At the root of a robot's wrist fork, a hatch 62 mm square opens into the forearm. Assemblers use it to reach screws and cables; after that it must be shut, so that the moving wrist can't catch a wire. It is opened again only for repairs.

The wall round the hatch is flat, 75 wide between the fork's prongs and 96 high. It is 6 mm of aluminium with M3 threads right through at (±20, ±37) from the hatch's centre. When the wrist bends fully up or down it sweeps close to this wall, so everything on it, screw heads included, must stay within 5 mm.

Indoor dust, no load. Make it for 1,000 robots a year.

Height is the scarce thing: an M3 cap head takes 3 of the 5 mm. I use 1.5 mm sheet, which makes 4.5 in all. Countersunk heads would save more, but they need thicker sheet.

DC01 is stiff enough at that thickness to lie flat over a 62 mm opening with no load on it. The blank is laser-cut and powder-coated, with no bends.

At 66 wide it overlaps the hatch by 2 on each side and leaves 4.5 to each prong, so it can be slid in and lined up by hand. The screws are above and below the hatch, where there is wall for them. That makes the lid 86 high, with 6 from the hole centres to its edge.

M3 x 6 screws enter the wall by 4.5 and end inside it, clear of the wires behind.

The part in build123d (millimetres):

```python
"""Fork lid."""

import math
from functools import cache
from typing import NamedTuple
from build123d import *

DRAFT = 1.5
LEAD = 0.5  # lead-in chamfer of seats and spigots
PITCH = {3: 0.5, 4: 0.7, 5: 0.8, 6: 1, 8: 1.25, 10: 1, 12: 1.75, 20: 1.5}  # M10 and M20 are fine
CLEAR = {3: 3.4, 4: 4.5, 5: 5.5, 6: 6.6, 8: 9}
SUNK_HEAD = 6.72  # ISO 10642 M3
POINT = 140  # drill point
UP = (0, 0, 1)
DOWN = (0, 0, -1)
CUT = Mode.SUBTRACT


def level(z):
    return Plane.XY.offset(z)


def lean(height, angle=DRAFT):
    return height * math.tan(math.radians(angle))


def corners(u0, u1, v0, v1, r):
    """The four circles of a rounded rectangle."""
    return [(u1 - r, v0 + r, r), (u1 - r, v1 - r, r), (u0 + r, v1 - r, r), (u0 + r, v0 + r, r)]


def wrap(plane, circles, grow=0):
    """The outline that runs anticlockwise round circles (u, v, r) on their tangents; a negative r is a hollow."""
    circles = [(Vector(u, v), r + grow) for u, v, r in circles]
    with BuildSketch(plane) as sketch:
        if len(circles) == 1:
            with Locations(circles[0][0]):
                Circle(circles[0][1])
        else:
            runs = []
            for (a, ra), (b, rb) in zip(circles, circles[1:] + circles[:1]):
                out = (b - a).normalized().rotate(Axis.Z, -math.degrees(math.acos((ra - rb) / (b - a).length)))
                runs.append((a + out * ra, b + out * rb))
            with BuildLine():
                for (start, end), (onward, _) in zip(runs, runs[1:] + runs[:1]):
                    Line(start, end)
                    if (onward - end).length > 1e-6:
                        TangentArc(end, onward, tangent=end - start)
            make_face()
    return sketch.sketch


def outline(plane, points):
    """A polygon; a corner (u, v, r) is rounded."""
    with BuildSketch(plane) as sketch:
        with BuildLine():
            Polyline(*[p[:2] for p in points], close=True)
        make_face()
        for u, v, r in (p for p in points if len(p) == 3):
            fillet(sketch.vertices().sort_by_distance((u, v, 0))[0], r)
    return sketch.sketch


def prism(plane, circles, height, way, draft=0, mode=Mode.ADD):
    """Extrudes a wrapped outline along a way, with draft."""
    if draft:
        end = Plane(Pos(Vector(way) * height) * Location(plane))
        loft([wrap(plane, circles), wrap(end, circles, -lean(height, draft))], ruled=True, mode=mode)
    else:
        extrude(wrap(plane, circles), height, dir=way, mode=mode)


class Holes(NamedTuple):
    """Like holes. kind: drill (clearance), sink (countersunk), tap, ream, seat (flat floor) or bore (a fit, with its lead-in)."""

    name: str
    kind: str
    at: list
    way: tuple
    d: float
    depth: float
    through: bool = False
    island: float = 0  # what a seat leaves standing in its middle
    point: float = POINT

    @property
    def core(self):
        """Diameter and full depth of the drill that goes before a tap or reamer."""
        if self.kind == "tap":
            return round((self.d - PITCH[self.d]) * 20 + 0.01) / 20, self.depth + min(3 * PITCH[self.d], 3)
        return self.d - 0.2, self.depth + 1

    @property
    def floors(self):
        return [tuple(Vector(p) + Vector(self.way) * self.depth) for p in self.at]

    @property
    def section(self):
        r = self.d / 2
        if self.island:
            return [(self.island / 2, 0), (r, 0), (r, self.depth), (self.island / 2, self.depth)]
        lead = {"bore": LEAD, "sink": SUNK_HEAD / 2 - r}.get(self.kind)
        mouth = [(r + lead, 0), (r, lead)] if lead else [(r, 0)]
        end = [(0, self.depth)]
        if self.kind in ("tap", "ream") and not self.through:
            d, depth = self.core
            end = [(d / 2, self.depth), (d / 2, depth), (0, depth + d / 2 / math.tan(math.radians(POINT / 2)))]
        if self.kind == "drill" and not self.through:
            end = [(0, self.depth + r / math.tan(math.radians(self.point / 2)))]
        return [(0, 0), *mouth, (r, self.depth), *end]


def on(plane, points):
    return [tuple(plane.from_local_coords(p[:2])) for p in points]


def machine(*groups):
    """Cuts the holes from the piece that is being built."""
    tools = []
    for holes in groups:
        tool = Solid.revolve(outline(Plane.XZ, holes.section).face(), 360, Axis.Z)
        tools += [Plane(p, z_dir=holes.way) * tool for p in holes.at]
    if tools:
        add(tools, mode=CUT)


LID_W, LID_H, LID_T, LID_SCREWS = 66, 86, 1.5, [(y, z) for y in (-20, 20) for z in (-37, 37)]


def mouth(d, z, way):
    return [(d / 2 + LEAD, z), (d / 2, z + way * LEAD)][::way]


class Sheet(NamedTuple):
    thickness: float
    rim: list
    cuts: list = []  # wrapped outlines
    taps: dict = {}  # thread: points
    sinks: list = []  # for M3 countersunk screws

    @property
    def holes(self):
        groups = [(f"M{d} holes", "tap", points, d) for d, points in self.taps.items()] + [("countersunk holes", "sink", self.sinks, CLEAR[3])] * bool(self.sinks)
        return [Holes(name, kind, on(level(self.thickness), points), DOWN, d, self.thickness, True) for name, kind, points, d in groups]


def rounds(points, d):
    return [[(u, v, d / 2)] for u, v, *_ in points]


def cut_out(sheet):
    with BuildPart() as piece:
        prism(level(0), sheet.rim, sheet.thickness, UP)
        for opening in sheet.cuts:
            prism(level(0), opening, sheet.thickness, UP, mode=CUT)
        machine(*sheet.holes)
    return piece.part


FORK_LID = Sheet(LID_T, corners(-LID_W / 2, LID_W / 2, -LID_H / 2, LID_H / 2, 6), rounds(LID_SCREWS, CLEAR[3]))


@cache
def make_fork_lid():
    return cut_out(FORK_LID)


result = make_fork_lid()
```
